The air hose of a paint spray gun screws onto this fitting at the foot of the grip. Distances are in mm from the port's face, positive outward.

- Port in the aluminium body: M12 × 1, 15.5 deep, with a 12.2 bore over the first 2 for a 9.5 × 1.5 O-ring. Air leaves through a side drilling near the bottom, so nothing may reach deeper than 15.
- Hose: G1/4 female nut with a 60° cone.
- A coloured plastic marker ring, 14 outside, 11.8 inside and 2.3 wide, clips on between port and hose.
- Fitted at 12 N m with a 14 spanner, and must not come loose when the hose is undone.
- Air up to 7 bar, with as little loss as the fitting allows. A snagged hose pulls 200 N sideways, 18 out from the face.
- Knocks, gun wash; 10,000 needed a year.

The hose's sideways pull settles the section. It bends the neck under the shoulder, where the O-ring's groove leaves 9.8 mm outside a 6.5 mm bore: 200 N × 20 mm / 74.5 mm³ = 54 MPa at its inner end, 2 mm inside the face. Brass carries that on top of the tightening load. Brass also turns fast, and chrome guards it against knocks and gun wash.

The bore could be wider for the air, but the neck would pay for it. At 6.5 mm it still gives 33 mm².

The inner thread ends at -14 mm, clear of the side drilling, and goes in with thread lock so that the hose nut comes off first. A thin round shoulder, 16.2 mm across, covers the port. Above it are flats 14 mm across, with a groove 2.5 mm wide for the marker ring. After a relief comes the G1/4 thread, and the end is countersunk at 60° to seat the hose's cone.

The model, in OpenSCAD:

```openscad
// Air inlet.

$fn = 96;
eps = 0.01;

// A fitting's relief that holds an O-ring
function port_groove(seal_d) = [seal_d - 2.4, -2, 2];

// A fitting's profile up to the shoulder
function port_end(d, length) = [[d - 1.4, -length], [d, 0.7 - length], [d, 0]];

HEX_AF = 14;
PORT_GROOVE = port_groove(12.2);
PORT_END = port_end(12, 14);
FLANGE_D = 16.2;  // the round shoulder under the hexagon
FLANGE_T = 0.8;
INLET_THREAD = [13.16, 1.337, 13, 19];
MARKER_GROOVE = [11.6, 3.8, 2.5];
AIR_INLET = concat(PORT_END, [
    [FLANGE_D, 0], [FLANGE_D, 8.3],
    [13.16, 9.2], [13.16, 18.1],
    [11.3, 19], [11.3, 20.5]
]);
INLET_GROOVES = [PORT_GROOVE, MARKER_GROOVE, [11.3, 9, 4]];
INLET_CONE = [[9.5, 20.5], [6.5, 17.9]];  // 60 degree hose seat

// Revolves a profile of [diameter, z], closed along its axis.
module spin(profile) {
    rotate_extrude()
        polygon(concat(
            [[0, profile[0][1]]],
            [for (p = profile) [p[0] / 2, p[1]]],
            [[0, profile[len(profile) - 1][1]]]
        ));
}

module groove(d, z, width) {
    translate([0, 0, z])
        linear_extrude(width)
            difference() {
                circle(r = d);
                circle(d = d);
            }
}

module flats(af, low, high) {
    translate([0, 0, low])
        linear_extrude(high - low)
            difference() {
                circle(r = af);
                circle(d = af / cos(30), $fn = 6);
            }
}

// The through bore and its hose seat
module bore() {
    spin(concat(
        [[INLET_CONE[0][0], INLET_CONE[0][1] + eps]],
        INLET_CONE,
        [[INLET_CONE[1][0], PORT_END[0][1] - eps]]
    ));
}

difference() {
    spin(AIR_INLET);
    for (sizes = INLET_GROOVES)
        groove(sizes[0], sizes[1], sizes[2]);
    flats(HEX_AF, FLANGE_T, INLET_THREAD[2]);
    bore();
}
```
